A picking arm has to stand higher than the tote beside it, and this column lifts it off the cabinet. It joins two level plates whose facing surfaces are 138.5 mm apart; each has a round pilot of 79.94, 3 high, a 50 mm hole for the arm's leads, and six 6.6 holes on a 95 circle, through which screws reach up to 15 mm past the surface. Bolt heads on the lower plate limit the column to 120 across. The arm reaches 886.5 mm and brings a bending moment of 204 N m at its peak, or 350 N m if its brakes catch it in a power failure; it should not visibly sway. Fifty a year, for dry halls, in full view.

Sway matters more than strength here, so I want a wide tube that still leaves 5 mm to the bolt heads' limit: 110 outside and 80 inside, in 6061-T6. At 204 N m it tilts by 204,000 x 138.5 / (69,000 x 5.18 million) = 0.00008 rad, which is 0.07 mm at the arm's full reach. At 350 N m the tube sees under 4 MPa.

The 80 bore fits both pilots, so the plates centre themselves. It is bored right through in one set-up, which keeps both ends in line.

The 15 mm wall puts the 95 screw circle exactly at its middle, with 4.5 mm of metal on either side of an M6 thread. The threads are 16 deep, past the screws' 15. In the worst case the most loaded screw holds 4 x 350 / (6 x 0.095) = 2,460 N, well within an M6.

It is turned from thick tube, not bar, which saves drilling out the core. All rims are chamfered 0.5, and it is anodised.

The part in CadQuery (millimetres):

```python
"""Riser."""

import cadquery as cq

FOOT_Z = 939
LEAD_IN = 0.5
RISER_D = 110
RISER_BORE = 80
RISER_PCD = 95
RISER_SCREWS = 6
RISER_HEAD = 12
RISER_FOOT_T = 10
SKIN_T = 1.5
CABINET_TOP = 780
ARM_PLATE_TOP = CABINET_TOP - SKIN_T
PITCH = {2.5: 0.45, 3: 0.5, 4: 0.7, 5: 0.8, 6: 1, 8: 1.25}


def tap(body, face, m, depth):
    """Blind threads, with the core hole three pitches deeper."""
    return (
        body.faces(face)
        .workplane(origin=(0, 0, 0))
        # Evenly spaced places that straddle the x axis.
        .polarArray(RISER_PCD / 2, 180 / RISER_SCREWS, 360, RISER_SCREWS)
        .cboreHole(m - PITCH[m], m, depth, depth + 3 * PITCH[m])
    )


RISER_Z = ARM_PLATE_TOP + RISER_FOOT_T
RISER_L = FOOT_Z - RISER_HEAD - RISER_Z

RISER_THREAD = 16

riser = (
    cq.Workplane("XY")
    .circle(RISER_D / 2)
    .circle(RISER_BORE / 2)
    .extrude(RISER_L)
    .edges("%CIRCLE")
    .chamfer(LEAD_IN)
)
riser = tap(riser, ">Z", 6, RISER_THREAD)
riser = tap(riser, "<Z", 6, RISER_THREAD)

result = riser
```
